- Front side wall of a strip-straightening head; it holds one end of every roll.
- Datum: lower entry corner, u along the 520 mm head, w up.
- Lower bearings, w 77, entering from inside: 72 x 28 mm at u 137, 219, 301, 383; 47 x 30 at u 55, 465. Nothing outside retains them.
- Dropped in from above: a roll block 290.9 long, centred at u 260, working from w 118 to 213; two boxes 65.9 wide at u 55 and 465, which must stop at w 120.3.
- A top plate lies at w 216. Jacks at u 134 and 386 lift it with 13.5 kN each.
- Cross ties, 35 high, meet the inner face at u 2–82 and 438–518.
- Also carries roller brackets on both ends, and a cover and two depth scales outside.
- Each work roll bearing: 9 kN down.
- Oily, scaly shop. 120 a year.

One S355 plate, 520 x 216 x 40 mm, is milled and bored, so that all six lower bearings and the ways above them share one piece.

- **Thickness:** the 72 mm bores go 29.2 mm deep from inside. The remaining 10.8 mm is a lip of 64 mm bore that holds the bearing in.
- **Windows:** open at the top, so the upper rolls drop in complete. The middle one is 292 mm wide with its floor at w 117, 1 mm under the block's lowest place. The two 66 mm ones end at w 120.3 and stop the boxes.
- **Thin bridge:** only 4 mm stands between the 72 mm bores and the floor above. The strip pushes these rolls down, away from it.
- **Posts:** 26 mm wide between windows, each with an M10 thread in its top, 33 mm from a jack. At 13.5 kN a post sees 13500/961 mm² = 14 MPa of pull. If it alone takes the 33 mm offset, bending adds 13500 x 33/(40 x 26²/6) = 99 MPa. The sum, 113 MPa, is a third of the plate's yield strength of 345.

Counterbored M12 holes and two 8 mm dowel holes fix the ties. Paint stops at the seats, the clamped faces and the flanks of the 66 mm windows, where a box has only 0.05 mm a side.

The model, in CadQuery:

```python
"""Front frame."""

import cadquery as cq

TIGHT = 0.02  # half of it is the interference of the 47 mm bearings in their seats
SLIP = 0.02  # play of the dowels in their holes; half of it is that of the 72 mm bearings
DOWEL_D = 8
DOWEL_WAY = DOWEL_D + SLIP
STRIP_T = 0.8
HEAD_L = 520
MID_U = HEAD_L / 2
FRAME_IN, FRAME_T, FRAME_H = 295, 40, 216
FRAME_Y = FRAME_IN + FRAME_T / 2
ROLL_D = 76
ROLL_PITCH = 82
NEEDLE_D, NEEDLE_B, NEEDLE_Y, NEEDLE_LIP = 47, 30, FRAME_IN + 0.5, 40  # NA6906 C3 on the pinch rolls
NEEDLE_SEAT = NEEDLE_D - TIGHT / 2
LOWER_BEARING = (35, 72, 28, 42, 64)
SPHERICAL_Y = FRAME_IN + 1
END_FLOAT = 0.2
LOWER_W = 77
UPPER_W = LOWER_W + ROLL_D + STRIP_T
LOWER_U = [MID_U + (k - 2.5) * ROLL_PITCH for k in range(6)]
PINCH_U = LOWER_U[0]
BOX_SIDE = 66
PINCH_DROP = 0.5
PINCH_FLOOR = UPPER_W - BOX_SIDE / 2 - PINCH_DROP
WINDOW_HALF = 146
WINDOW_FLOOR = 117
WINDOW_R = 9
TIE_H = 35
TIE_SCREWS = (15, 64)
FRAME_DOWEL = (40, 13)
TOP_SCREWS_U = (11, 101, HEAD_L - 101, HEAD_L - 11)
SCALE_U = 135
SCALE_W = 148
SCALE_GAP = 1.6
SCALE_HOLES = [(33, w) for w in (-10, 10)]
BRACKET_BOLTS = (62, 142)
BRACKET_BOLT_Y = FRAME_IN + 28
POST_CORE = 6.8
FRONT_POSTS = [(38, 30), (75, 47), (HEAD_L - 75, 47), (HEAD_L - 38, 30)]

OUTER = cq.Workplane("XZ", origin=(0, -FRAME_T / 2, 0))
INNER = cq.Workplane("XZ", origin=(0, FRAME_T / 2, 0))
TOP = cq.Workplane("XY", origin=(0, 0, FRAME_H))


def window(x, floor, width):
    return (
        cq.Workplane("XY", origin=(x, 0, floor))
        .box(width, FRAME_T, FRAME_H - floor, centered=(True, True, False))
        .edges("|Y and <Z")
        .fillet(WINDOW_R)
    )


def spherical_seat(bearing):
    """H7: the outer ring slips in."""
    _, outside, width, _, lip = bearing
    return outside + SLIP / 2, SPHERICAL_Y + width + END_FLOAT - FRAME_IN, lip


PINCH_SEAT = (NEEDLE_SEAT, NEEDLE_Y + NEEDLE_B - FRAME_IN, NEEDLE_LIP)
LOWER_SEAT = spherical_seat(LOWER_BEARING)


def bearing_seats(body, seat, places):
    """Bores from the inner face of a wall about y = 0. A lip at the outer face and the roll's shoulder shut each bearing in."""
    bore, depth, lip = seat
    return (
        body.copyWorkplane(INNER)
        .pushPoints(places)
        .circle(bore / 2)
        .cutBlind(depth)
        .copyWorkplane(INNER)
        .pushPoints(places)
        .circle(lip / 2)
        .cutBlind(FRAME_T)
    )


frame = cq.Workplane("XY").box(HEAD_L, FRAME_T, FRAME_H, centered=(False, True, False))
frame = frame.cut(window(MID_U, WINDOW_FLOOR, 2 * WINDOW_HALF))
for u in (PINCH_U, HEAD_L - PINCH_U):
    frame = frame.cut(window(u, PINCH_FLOOR, BOX_SIDE))

frame = bearing_seats(frame, PINCH_SEAT, [(u, LOWER_W) for u in LOWER_U[::5]])
frame = bearing_seats(frame, LOWER_SEAT, [(u, LOWER_W) for u in LOWER_U[1:5]])

frame = (
    frame.copyWorkplane(OUTER)
    .pushPoints([(u, TIE_H / 2) for t in TIE_SCREWS for u in (t, HEAD_L - t)])
    .cboreHole(13.5, 20, 13)
    .copyWorkplane(OUTER)
    .pushPoints([(u, FRAME_DOWEL[1]) for u in (FRAME_DOWEL[0], HEAD_L - FRAME_DOWEL[0])])
    .hole(DOWEL_WAY)
    .copyWorkplane(TOP)
    .pushPoints([(u, 0) for u in TOP_SCREWS_U])
    .hole(10, 26)
    .copyWorkplane(OUTER)
    .pushPoints(FRONT_POSTS)
    .cboreHole(POST_CORE, 8, 16)
)

for u, depth in ((0, 15), (HEAD_L, -15)):
    frame = (
        frame.copyWorkplane(cq.Workplane("YZ", origin=(u, 0, 0)))
        .pushPoints([(FRAME_Y - BRACKET_BOLT_Y, w) for w in BRACKET_BOLTS])
        .circle(4)
        .cutBlind(depth)
    )

scale_places = [
    (u, SCALE_W + w)
    for x, w in SCALE_HOLES
    for u in (SCALE_U - SCALE_GAP / 2 - x, HEAD_L - SCALE_U + SCALE_GAP / 2 + x)
]
frame = frame.copyWorkplane(OUTER).pushPoints(scale_places).hole(4, 7)

result = frame
```
